A brake's bleed nipple points into the road spray behind the wheel. Its open hole needs a cover that keeps water and grit out for years, and that a mechanic can pull off and push back by hand.

Taking the nipple's free end as datum and measuring back from it:

- 0 to 3.5 mm: nipple, 6.5 mm across, tapering to 5 mm over the first 1.5 mm. A 2.2 mm hole opens in its end.
- 3.5 to 6 mm: throat, 5 mm across.
- From 6 mm: hexagon, 8 mm across flats, which must stay free for a spanner.

The cover carries no pressure, only vibration. Drops of DOT 3 or 4 fluid will be left inside it. Temperatures run from -40 to 120 °C. We need 100,000 a year.

A rubber cap that snaps behind the nipple needs no tool and no second part. EPDM tolerates the brake fluid left inside and stays flexible in the cold.

The bead at its mouth is 4.4 mm across, 0.3 mm a side tighter than the throat, so it grips there and seals. It is 1.5 mm long in a 2.5 mm throat, which leaves 1 mm clear before the hexagon. A 0.8 mm chamfer at the mouth guides it over the nipple's taper.

Inside, the pocket is 6.5 mm across and 3.5 mm deep, the size of the nipple, so the roof lies on the end and covers the hole. The wall is 1.3 mm, thin enough for the bead to stretch over the nipple, and the outside is 9.1 mm across with a rounded crown.

The cap is injection moulded and parted at its mouth. The bead is small enough to be stripped off the core, so the mould needs no moving core parts.

The model, in CadQuery:

```python
"""Bleed cap: along Z from its mouth, which sits 5 mm behind the nipple's free end, to its crown."""

import cadquery as cq

EDGE = 0.4  # half the chamfer at the mouth
GRIP = 0.3
THROAT_D = 5
NIPPLE_D = 6.5
NIPPLE_L = 3.5
CAP_WALL, CAP_BEAD_L = 1.3, 1.5

room, bead = NIPPLE_D / 2, THROAT_D / 2 - GRIP
roof = CAP_BEAD_L + NIPPLE_L
cap = (
    cq.Workplane("XZ")
    .moveTo(bead + 2 * EDGE, 0)
    .lineTo(room + CAP_WALL, 0)
    .lineTo(room + CAP_WALL, roof)
    .tangentArcPoint((room, roof + CAP_WALL), relative=False)
    .lineTo(0, roof + CAP_WALL)
    .lineTo(0, roof)
    .lineTo(room, roof)
    .lineTo(room, CAP_BEAD_L)
    .lineTo(bead, CAP_BEAD_L)
    .lineTo(bead, 2 * EDGE)
    .close()
    .revolve(360, (0, 0, 0), (0, 1, 0))
)

result = cap
```
